A robot's cable trunk, 18.5 mm thick, has to be held down at five places along the arm, so 2,000 of these are needed a year. Each place is a flat seat, at least 55 mm long across the trunk and 23 mm wide along it, with two M5 fixings 40 mm apart, one on each side of the trunk; the screw heads are 9.5 mm across. The trunk bends and twists on either side and must neither slide nor be crushed, in a workshop with oil and splashed coolant.

A simple strap does this: 1.5 mm steel sheet, cut by laser and formed over a mandrel. It is zinc-plated against the coolant. Left square from the laser, its edges would chafe the trunk where it bends and twists, so those on the trunk's side are rounded to 0.5 mm before plating.

The arch is 18.5 mm wide inside, the size of the trunk, but only 17.5 mm high. If it were 18.5 mm high, the feet would meet the seat just as the strap touches the trunk: the squeeze would be nil, and the trunk could slide. At 17.5 mm the trunk is squeezed by 1 mm, and the feet stop the strap there, so tightening the screws cannot crush it.

The strap is 16 mm wide, which spreads the grip and stays within the 23 mm seat. Its feet reach 26 mm from the middle, 6 mm past the centre of each 5.5 mm hole. Between the bend and the screw head there are 3 mm, so the head lies flat. The bends at the feet have an inside radius equal to the sheet's thickness, which mild steel takes without cracking.

The model, in CadQuery:

```python
"""Harness saddle. A strap that holds the trunk down on a seat."""

import cadquery as cq

CLEAR = {3: 3.4, 4: 4.5, 5: 5.5, 6: 6.6, 8: 9, 10: 11, 12: 13.5}
THIN = 1.52
HARNESS_D = 18.5
SADDLE_WIDTH = 16
SADDLE_END = 6
SADDLE_SQUEEZE = 1  # of the trunk, when the feet are down
SADDLE_EDGE = 0.5  # radius of the edges that the trunk bends against

SADDLE_SPAN = 20  # from the middle of a saddle to each screw

r, end, top = HARNESS_D / 2, SADDLE_SPAN + SADDLE_END, HARNESS_D - SADDLE_SQUEEZE
spring = top - r  # where the arch starts
bend = r + 2 * THIN  # where the feet start

part = (
    cq.Workplane("XZ")
    # under
    .moveTo(end, 0)
    .lineTo(bend, 0)
    .tangentArcPoint((r, 2 * THIN), relative=False)
    .lineTo(r, spring)
    .tangentArcPoint((-r, spring), relative=False)
    .lineTo(-r, 2 * THIN)
    .tangentArcPoint((-bend, 0), relative=False)
    .lineTo(-end, 0)
    # over
    .lineTo(-end, THIN)
    .lineTo(-bend, THIN)
    .tangentArcPoint((-r - THIN, 2 * THIN), relative=False)
    .lineTo(-r - THIN, spring)
    .tangentArcPoint((r + THIN, spring), relative=False)
    .lineTo(r + THIN, 2 * THIN)
    .tangentArcPoint((bend, THIN), relative=False)
    .lineTo(end, THIN)
    .close()
    .extrude(SADDLE_WIDTH / 2, both=True)
)
holes = (
    cq.Workplane("XY")
    .pushPoints([(-SADDLE_SPAN, 0), (SADDLE_SPAN, 0)])
    .circle(CLEAR[5] / 2)
    .extrude(THIN)
)
part = part.cut(holes)
part = part.edges(cq.selectors.RadiusNthSelector(-2)).fillet(SADDLE_EDGE)  # inside the arch, and on along the feet

result = part
```
